Where a mower's front axle tube, 25 mm in diameter, leaves the body, the opening must be sealed against hose jets and grit; there are two a mower, 60,000 a year. The body wall is glass-filled polypropylene with a window 35 mm wide and 44 mm high, centred on the tube, and stands 9.5° off square to it in plan. Along the tube, the wall is 59.3 mm from the mower's centre line, and an arm fixed on the tube begins at 76 mm. The arm has a counterbore round the tube, 28.4 mm in diameter and 4 mm deep. The tube rocks 7° each way about the centre line and can sink 4.5 mm; the seal must follow with little resistance.

There are under 17 mm between wall and arm, yet the tube moves more than 7 mm up and down at the window. A flat diaphragm would have to stretch; pleats only fold. I use square pleats with walls of about 1 mm, stepping inward from a 48 × 52 mm base that surrounds the window.

The base is about 2 mm thick and cut at 9.5°, so it sits flat on the wall while the pleats stay square to the tube. In a thermoplastic elastomer compatible with polypropylene, it can be welded to the wall without a frame or screws.

At the other end a sleeve grips the tube: its bore is 24.4 mm on 25. Its 2.3 mm wall enters a gap of (28.4 − 25) / 2 = 1.7 mm, so fitting the arm squeezes it by a quarter and makes the seal. The boot is soft enough to strip off its moulding core.

CAD program (build123d, mm):

```python
"""Boot. Thin square pleats, then a sleeve that the arm squeezes on the tube; z runs along the tube from the band's face."""

import math
from build123d import *

FRONT_Y = -225
WHEEL_R = 88
ARM_DROP = 40
TUBE_Z = WHEEL_R + ARM_DROP
TUBE_D = 25
ARM_X = (76, 84, 104, 122)  # sleeve, web, shaft boss, outer face
BOOT_SEAT = (28.4, 4)
DRAFT = 0.8
BAND_Z = 180
BAND = [(43, -327, 15), (71, -159, 30), (236, -81, 33), (228, 97, 8), (78, 147, 20), (70, 213, 40), (39, 305, 10)]
X = Vector(1, 0, 0)
Z = Vector(0, 0, 1)


def tan(degrees):
    return math.tan(math.radians(degrees))


def both(half):
    """A half outline, from front to rear on the +x side, and its mirror image."""
    return [*half, *((-p[0], *p[1:]) for p in reversed(half) if p[0])]


def rect(w, h, r=0, x=0, y=0):
    return [(x + i * w / 2, y + j * h / 2, r) for i, j in ((1, -1), (1, 1), (-1, 1), (-1, -1))]


def shrunk(points, insets):
    """The corners of an anticlockwise outline after each side has moved inward."""
    out = []
    for k, p in enumerate(points):
        a, b = (p - points[k - 1]), (points[(k + 1) % len(points)] - p)
        m, n = Vector(-a.Y, a.X).normalized(), Vector(-b.Y, b.X).normalized()
        det = m.X * n.Y - m.Y * n.X
        out.append(p + Vector(insets[k - 1] * n.Y - insets[k] * m.Y, insets[k] * m.X - insets[k - 1] * n.X) / det)
    return out


def outline(corners, z=0, inset=0):
    """An anticlockwise outline through corners (x, y, radius), moved inward by inset."""
    points = shrunk([Vector(c[0], c[1], z) for c in corners], [inset] * len(corners))
    arcs = []
    for k, (p, c) in enumerate(zip(points, corners)):
        a, b = (points[k - 1] - p).normalized(), (points[(k + 1) % len(points)] - p).normalized()
        r = max(c[2] - math.copysign(1, b.cross(a).Z) * inset, 0.3) if len(c) > 2 and c[2] else 0
        half = math.radians(a.get_angle(b)) / 2
        arcs.append((p + a * (r / math.tan(half)), p + (a + b).normalized() * (r / math.sin(half) - r), p + b * (r / math.tan(half)), r))
    edges = []
    for k, (start, middle, end, r) in enumerate(arcs):
        if r:
            edges.append(Edge.make_three_point_arc(start, middle, end))
        edges.append(Edge.make_line(end, arcs[(k + 1) % len(arcs)][0]))
    return Wire(edges)


def stack(corners, levels, on=Plane.XY):
    """A solid through the outline at each (height, inset)."""
    return Solid.make_loft([on * outline(corners, z, inset) for z, inset in levels], ruled=True)


def boss(x, y, z0, z1, d, draft=1, on=Plane.XY):
    """A round boss or core pin, d across at z0, with draft toward z1."""
    base, h = Plane(on.from_local_coords((x, y, z0)), x_dir=on.x_dir, z_dir=on.z_dir * math.copysign(1, z1 - z0)), abs(z1 - z0)
    return Solid.make_cone(d / 2, d / 2 - h * tan(draft), h, base) if draft else Solid.make_cylinder(d / 2, h, base)


def rod(x, y, z0, z1, d, on=Plane.XY):
    return boss(x, y, z0, z1, d, 0, on)


def block(x0, x1, y0, y1, z0, z1, on=Plane.XY):
    return on * Solid.make_box(x1 - x0, y1 - y0, z1 - z0, Plane((x0, y0, z0)))


def join(*solids):
    add(list(solids))


def cut(*solids):
    add(list(solids), mode=Mode.SUBTRACT)


def below(plane, height=0):
    return block(-250, 250, -250, 250, -90, height, plane)


def band_plane(k):
    """The band's outer face k, with its origin at the height of the floor: x along it, y up it, z outward."""
    a, b = (Vector(*both(BAND)[i][:2], BAND_Z) for i in (k, k + 1))
    out = (b - a).cross(Z).normalized()
    return Plane(a - (Z + out * tan(DRAFT)) * BAND_Z, x_dir=b - a, z_dir=out - Z * tan(DRAFT))


def on_band(k, y, z):
    """A plane on the band's face k, about the point at y and z."""
    face = band_plane(k)
    return Plane(Vector(0, y, z) + X * ((face.origin - Vector(0, y, z)).dot(face.z_dir) / face.z_dir.X), x_dir=face.x_dir, z_dir=face.z_dir)


BOOT_PLANE = on_band(0, FRONT_Y, TUBE_Z)
BOOT_FACE = Plane((0, 0, 0), z_dir=(BOOT_PLANE.z_dir.Y, 0, BOOT_PLANE.z_dir.X))
BOOT, BOOT_SLEEVE = rect(48, 52, 10), ARM_X[0] + BOOT_SEAT[1] - BOOT_PLANE.origin.X - 0.3
BOOT_PLEATS = [(-7, 0), (5.2, 0.3), (7.2, 5), (8, 5), (9.6, 1.8), (11.2, 1.8), (12.8, 6.6), (13.6, 6.6), (14.8, 4.2), (16.4, 4.2), (17, 8.5)]  # along the tube, inset
BOOT_ROOM = [(-8, 1.9), (4.4, 2), (6.6, 5.9), (8.6, 5.9), (10.1, 2.8), (10.7, 2.8), (12.2, 7.5), (14.2, 7.5), (15.3, 5.3), (15.6, 5.3), (16.1, 8.6)]


def boot_core():
    return stack(BOOT, BOOT_ROOM) + rod(0, 0, 0, BOOT_SLEEVE, TUBE_D - 0.6)


with BuildPart() as boot:
    join(stack(BOOT, BOOT_PLEATS), rod(0, 0, BOOT_PLEATS[-1][0] - 0.5, BOOT_SLEEVE, BOOT_SEAT[0] + 0.6))
    cut(boot_core(), below(BOOT_FACE, 0.2))

result = boot.part
```
